Spray tank for a drone: 10 litres, 200 a year. Datum: the ground below the aircraft's centre, x forward, mm.

It hangs between legs that lean in by 20°, from M4 points on walls parallel to them, at x = −35 and 75, y = ±142.5, z = 206. A 4 kg battery, 186 × 150 × 89, lies in its top and slides out backwards; its 226 × 150 tray is screwed down at (±103, ±55), over a floor at z = 232. The body above starts at z = 350. The filler needs a 66 mm hole at (222, 0, 286), tilted 6° forward. Below, at z = 124, M4 screws hold the pump bracket at x = 52 and 134, y = ±42, and a shelf at x = −108, y = ±20. The outlet needs a 16 mm hole at (−10, 0, 84). Add three spare mounts under the nose.

Gusts load it to 2.2 g. Pesticide, sun.

A closed, odd-shaped vessel at 200 a year suits rotational moulding: one hollow piece from a modest tool. HDPE stands up to farm chemicals and can be welded. Plain HDPE turns brittle in the sun, so the powder must be a UV-stabilised grade. The wall is 2.4 mm.

That wall is too thin for threads, so every mount is a 10 mm hole for a welded-in threaded boss. Liquid and battery alone load each hanging point with 14 kg × 9.81 × 2.2 / 4 = 76 N, so those four bosses should have broad flanges.

The battery bay is sunk 45 mm below the top and open at the rear, with 4° of draft on its walls. A nose carries the filler forward, clear of the pack. The floor drops into a small sump at z = 84, so the last of the liquid reaches the outlet. Shallow grooves, 30 mm wide and 4 mm deep, stiffen the sides behind the legs. Outer edges are rounded to 9 mm, which helps the wall form evenly. In a sharp crease the wall would come out thin, so the one round the sump has a radius of 5 mm, like the bay's corners. The crease where the nose joins the body runs over the body's rounded edges and is still drawn sharp: it needs the same 5 mm, filled into the mould's pattern, before the mould is made. The volume must be proved by filling.

CAD program (CadQuery, mm):

```python
"""Tank."""

import math
import cadquery as cq


def sin(degrees):
    return math.sin(math.radians(degrees))


def cos(degrees):
    return math.cos(math.radians(degrees))


def tan(degrees):
    return math.tan(math.radians(degrees))


def polar(r, degrees):
    return (r * cos(degrees), r * sin(degrees))


SKID_Y = 228
SKID_Z = 18
LEG_X = 55
LEG_LEAN = 20
HANGER_Z = 206
HANGER_FOOT = (28, 9, 13)
HANGER_SCREW_X = 20
TANK_WALL = 2.4
TANK_ROUND = 9
TANK_TOP = 277
TANK_FLOOR = 124
BOSS_H = 3
BOSS_HOLE = 10
CHANNEL_W, CHANNEL_DEPTH, CHANNEL_Z = 30, 4, 234  # a groove behind each leg stiffens the wall; measured up the leg
TANK_SIDE = HANGER_FOOT[2] + BOSS_H  # from the legs' plane
BELT_Z = 176
BELT_Y = SKID_Y - (BELT_Z - SKID_Z) * tan(LEG_LEAN) - TANK_SIDE / cos(LEG_LEAN)
CHIN, CHIN_BOSSES = ((182, 0, 165), 0, -32), [(22, -38), (22, 38)]  # spare mounts, down and across that facet
TANK_FACETS = [
    ((0, 0, TANK_TOP), 0, 90), ((0, 0, TANK_FLOOR), 0, -90), ((0, BELT_Y, BELT_Z), 90, LEG_LEAN), ((0, BELT_Y, BELT_Z), 90, -50),
    ((175, 110, 165), 42, 12), ((175, 110, 165), 42, -45), ((180, 0, 165), 0, -1), CHIN,
    ((-176, 0, 197), 180, 15), ((-176, 0, 197), 180, -33), ((-160, 117, 197), 135, 17), ((-160, 117, 197), 135, -32), ((-156, 92, 258), 140, 50)]
BAY_FLOOR, BAY_FRONT, BAY_Y, BAY_DRAFT, RECESS_ROUND = 232, 116, 79, 4, 5
BAY_FACETS = [((0, 0, BAY_FLOOR), 0, -90), ((BAY_FRONT, 0, BAY_FLOOR), 0, -BAY_DRAFT), ((0, BAY_Y, BAY_FLOOR), 90, -BAY_DRAFT)]
NOSE_X, NOSE_R, NOSE_Z, NOSE_TILT, NOSE_FLARE, NOSE_ROOT_X, NOSE_CHIN_Z = 222, 46, 286, 6, 33, 132, 250
NOSE_DRAFT = 2
NOSE_FACETS = [((NOSE_X, 0, NOSE_Z), 0, 90 - NOSE_TILT), ((NOSE_X + NOSE_R + 2, 0, NOSE_CHIN_Z), 0, -46), ((226, 36, 212), 52, -38), ((172, 0, 292), 180, 45), ((0, 0, 150), 0, -90)]
NOSE_BOSS = 100  # a third spare mount, so far down the nose's underside
CHIN_FACETS = [((0, 0, 146), 0, 90), ((138, 0, TANK_FLOOR), 180, 25), ((0, 22, TANK_FLOOR), 90, 15)]  # the recess under the nose
SUMP_X, SUMP_Z = -10, 84
SUMP_MOUTH = (-20, 80)  # x and radius of a circle on the floor that takes in the sump's crease, but not the floor's own edges
SUMP_FACETS = [((0, 0, SUMP_Z), 0, -90), ((0, 0, 150), 0, 90), ((SUMP_X + 18, 0, SUMP_Z), 0, -28), ((SUMP_X - 18, 0, SUMP_Z), 180, -48), ((0, 18, SUMP_Z), 90, -42)]
OUTLET_HOLE = 16
NECK_HOLE = 66
TRAY_SCREWS = [(x, y) for x in (-103, 103) for y in (-55, 55)]
BRACKET_SCREWS = [(x, y) for x in (52, 134) for y in (-42, 42)]
SHELF_SCREWS = [(-108, -20), (-108, 20)]


def both(v):
    return (-v, v)


def pos(x, y, z):
    return cq.Location((x, y, z))


def turn(axis, degrees):
    return cq.Location((0, 0, 0), axis, degrees)


def facing(bearing, elevation):
    return cq.Vector(cos(elevation) * cos(bearing), cos(elevation) * sin(bearing), sin(elevation))


def faceted(blank, facets, inset):
    """The blank, cut back to every facet and to its mirror image across y = 0, each moved in by inset."""
    for (x, y, z), bearing, elevation in facets:
        for side in (1, -1) if bearing % 180 else (1,):
            out = facing(side * bearing, elevation)
            plane = cq.Plane(origin=cq.Vector(x, side * y, z) - out * inset, normal=out)
            blank = blank.cut(cq.Workplane(plane).box(4000, 4000, 2000, centered=(True, True, False)))
    return blank


def grown(core, radius):
    """The core with a skin of that thickness, which rounds all its outer edges."""
    hollow = core.solids().val().shell([], radius)
    skin = max(hollow.Shells(), key=lambda s: s.BoundingBox().DiagonalLength)
    return cq.Workplane(obj=cq.Solid.makeSolid(skin))


def billet():
    return cq.Workplane().box(800, 800, 600, centered=(True, True, False))


X, Y, Z = (1, 0, 0), (0, 1, 0), (0, 0, 1)
SIDES = [turn(Z, 0), turn(Z, 180)]  # left, right
GEARS = [side * pos(0, SKID_Y, SKID_Z) * turn(X, LEG_LEAN) for side in SIDES]
LEGS = [gear * pos(x, 0, 0) for gear in GEARS for x in both(LEG_X)]
HANGERS = [leg * pos(0, 0, HANGER_Z) * turn(Y, 180 if k > 1 else 0) for k, leg in enumerate(LEGS)]
FILLER = pos(NOSE_X, 0, NOSE_Z) * turn(Y, NOSE_TILT)
BOSSES = ([hanger * pos(HANGER_SCREW_X, -TANK_SIDE, 0) * turn(X, -90) for hanger in HANGERS] + [pos(x, y, BAY_FLOOR) for x, y in TRAY_SCREWS]
          + [pos(x, y, TANK_FLOOR) * turn(X, 180) for x, y in BRACKET_SCREWS + SHELF_SCREWS]
          + [pos(*at) * turn(Y, 90 - elevation) * pos(x, y, 0) for (at, _, elevation), places in ((CHIN, CHIN_BOSSES), (NOSE_FACETS[1], [(NOSE_BOSS, 0)])) for x, y in places])  # z points out of the wall
OUTLET = pos(SUMP_X, 0, SUMP_Z) * turn(X, 180)


def nose_blank():
    """A flared wedge that runs smoothly into a conical tip, both drafted to widen downwards."""
    top, bottom = NOSE_Z + 20, TANK_FLOOR + 20
    r = NOSE_R - TANK_ROUND - 0.7
    x, y = polar(r, 90 - NOSE_FLARE)
    joint = (NOSE_X + x, 0, top)  # the wedge's sides touch the cone in this plane
    lean = math.degrees(math.atan(tan(NOSE_DRAFT) * cos(90 - NOSE_FLARE)))
    wedge = faceted(billet(), [
        ((0, 0, top), 0, 90), ((0, 0, bottom), 0, -90), ((NOSE_X + x, y, top), 90 - NOSE_FLARE, NOSE_DRAFT),
        ((NOSE_ROOT_X + TANK_ROUND, 0, top), 180, NOSE_DRAFT), (joint, 0, lean)], 0)
    cone = (
        cq.Workplane("XZ", origin=(NOSE_X, 0, 0))
        .polyline([(0, bottom), (-r - (top - bottom) * tan(NOSE_DRAFT), bottom), (-r, top), (0, top)])
        .close()
        .revolve(360, (0, 0, 0), (0, 1, 0))
    )
    return wedge.union(faceted(cone, [(joint, 180, -lean)], 0))


def tank_cores():
    recesses = [grown(faceted(billet(), facets, RECESS_ROUND), RECESS_ROUND + TANK_ROUND) for facets in (BAY_FACETS, CHIN_FACETS)]
    channel = (
        cq.Workplane()
        .box(CHANNEL_W - 2 * RECESS_ROUND, 40, 100, centered=False)
        .translate((RECESS_ROUND - CHANNEL_W / 2, RECESS_ROUND - TANK_SIDE - CHANNEL_DEPTH, CHANNEL_Z + RECESS_ROUND))
    )
    groove = grown(channel, RECESS_ROUND + TANK_ROUND).val()
    recesses += [cq.Workplane(obj=groove.moved(leg)) for leg in LEGS]
    body = faceted(billet(), TANK_FACETS, TANK_ROUND)
    for recess in recesses:
        body = body.cut(recess)
    return [body, faceted(nose_blank(), NOSE_FACETS, TANK_ROUND), faceted(billet(), SUMP_FACETS, TANK_ROUND)]


CORES = tank_cores()


def tank_form(wall=0.0):
    """The body with its battery bay, the nose and the sump; with wall, the room inside."""
    body, nose, sump = [grown(core, TANK_ROUND - wall) for core in CORES]

    def in_crease(edge):
        middle = edge.positionAt(0.5)
        return abs(middle.z - TANK_FLOOR - wall) < 0.01 and math.hypot(middle.x - SUMP_MOUTH[0], middle.y) < SUMP_MOUTH[1]

    body = body.union(sump).edges().filter(in_crease).fillet(RECESS_ROUND + wall)
    return body.union(nose)  # the nose's crease is left sharp here, and rounded in the mould's pattern


def tank_holes():
    return [(boss, BOSS_HOLE) for boss in BOSSES] + [(OUTLET, OUTLET_HOLE), (FILLER, NECK_HOLE)]


tank = tank_form().cut(tank_form(TANK_WALL))
for place, d in tank_holes():
    tank = tank.cut(cq.Workplane(cq.Plane(place)).workplane(offset=1).circle(d / 2).extrude(-(TANK_WALL + 2)))

result = tank
```
